A toothed idler pulley, 15 mm wide, turns on two 5 x 11 x 5 mm ball bearings pressed flush into its ends, and needs a fixed axle. The axle stands in a 5.00 mm hole through a 6 mm aluminium block; measured from the block's top, the pulley's lower face must run at 0.5 mm, the belt pulls sideways with 230 N at 8 mm, and a carriage passes over at 21 mm. The pulley has to come off for a bearing change without disturbing the axle, and 300 axles are needed a year.

The inner rings stand still under a steady pull, so they may slide on. That allows a 4.992 mm journal and a pulley that lifts off once its clip is out. The stud is turned from 303 stainless.

- The foot is 5.03 mm, 0.03 mm tight in the block, and 5.7 mm long, so it stays inside the 6 mm.
- A 6.8 mm collar, 0.5 mm high, sets the pulley's height and touches only the inner ring.
- A 4 mm groove for an E-clip begins at 15.6 mm, 0.1 mm above the pulley.
- The top ends at 18.1 mm, 2.9 mm under the carriage.

Bending is greatest at the block's face: 230 x 8 = 1,840 N mm on a 5.03 mm section gives 147 MPa, below the yield strength of about 240 MPa.

CAD program (build123d, mm):

```python
"""Idler stud."""

from build123d import *

FLOOR = -6
PULLEY_Z = 0.5
PULLEY_H = 15
STUD_D = 5
STUD_JOURNAL = -0.008  # g6: the idler's outer rings turn and are pressed in, its inner rings stand still and slide on


def outline(plane, points, radius=0, inner=None):
    """A polygon with round corners; inner: another radius for the hollow ones."""
    with BuildSketch(plane) as sketch:
        Polygon(*points, align=None)
        corners = [Vector(p) for p in points]
        turns = [(b - a).cross(c - b).Z for a, b, c in zip(corners[-1:] + corners, corners, corners[1:] + corners[:1])]
        area = sum(a.cross(b).Z for a, b in zip(corners, corners[1:] + corners[:1]))
        for corner, turn in zip(corners, turns):
            if r := inner if inner and turn * area < 0 else radius:
                fillet(sketch.vertices().sort_by_distance(corner)[0], r)
    return sketch.sketch


def turned(points, mode=Mode.ADD):
    """Revolves a half section, given as (radius, z), about Z."""
    revolve(outline(Plane.XZ, points), Axis.Z, mode=mode)


CLIP_Z = PULLEY_Z + PULLEY_H + 0.1

r, seat, top = (STUD_D + STUD_JOURNAL) / 2, STUD_D / 2 + 0.015, CLIP_Z + 2.5  # the foot is 0.03 tight in its block; the groove takes DIN 6799 4
with BuildPart() as part:
    turned([(0, FLOOR + 0.3), (seat - 0.3, FLOOR + 0.3), (seat, FLOOR + 0.6), (seat, 0), (3.4, 0), (3.4, PULLEY_Z), (r, PULLEY_Z), (r, CLIP_Z), (2, CLIP_Z),
            (2, CLIP_Z + 0.8), (r, CLIP_Z + 0.8), (r, top - 0.3), (r - 0.3, top), (0, top)])

result = part.part
```
